The rear of a robot's hull is closed by a screwed-on panel with a foam seal. This part is the lower edge of that opening. It has to come out, so that mud and water can be flushed over the floor's rear edge.

Positions are from the hull's centreline and the floor's top face.

- It stands between two corner posts whose inner faces are 191 mm either side of the centreline.
- The 3 mm floor has 6.6 mm holes at 0, 100 and 178 mm to each side, 8 mm in from its rear edge.
- The panel's M6 screws enter from behind, 90 mm to each side and 8 mm up, and reach 8.4 mm deep.
- The seal needs a flat face from the floor up to 16 mm.
- The joint to the floor is bedded in sealant.
- Outdoor use, rain and mud; 200 a year.

Since it must come out, it cannot be welded; it is screwed up from below through the floor's five holes.

A 16 x 16 mm bright bar of S235 gives the seal its full 16 mm face and has room for threads in both directions. It is sawn to 381 mm, which leaves 0.5 mm to each post, so it drops in after the hull has been welded and coated.

Five M6 threads run upward through the bar and two run forward at mid-height. The panel's screws are only 10 mm to the side of two floor screws, but the holes pass each other with 4 mm of steel between them. All are through holes, simple to tap and to clean.

It is powder-coated with the threads masked.

CAD program (FreeCAD, mm):

```python
"""Sill. x runs forward, y to the left, z up; the origin is the middle of the bar, 8 mm above the floor's top face."""

import FreeCAD as App
import Part
from FreeCAD import Vector

SIDES = (1, -1)
HULL_HALF = 210
WALL = 3
INNER_HALF = HULL_HALF - WALL
BAR = 16
PANEL_SCREW_Y = 90
SILL_SCREW_Y = (-178, -100, 0, 100, 178)


def drilled(d, at, way, depth):
    """A hole of full diameter to depth, from the point at along way."""
    return Part.makeCylinder(d / 2, depth, at, way)


UP = Vector(0, 0, 1)
AHEAD = Vector(1, 0, 0)
OPENING = INNER_HALF - BAR
SILL_HOLES = [(6, Vector(0, y, -BAR / 2), UP, BAR) for y in SILL_SCREW_Y] + [(6, Vector(-BAR / 2, s * PANEL_SCREW_Y, 0), AHEAD, BAR) for s in SIDES]
low = Vector(-BAR / 2, 0.5 - OPENING, -BAR / 2)
high = Vector(BAR / 2, OPENING - 0.5, BAR / 2)
size = high - low

part = Part.makeBox(size.x, size.y, size.z, low)
for hole in SILL_HOLES:
    part = part.cut(drilled(*hole))

result = part
Part.show(result)
```
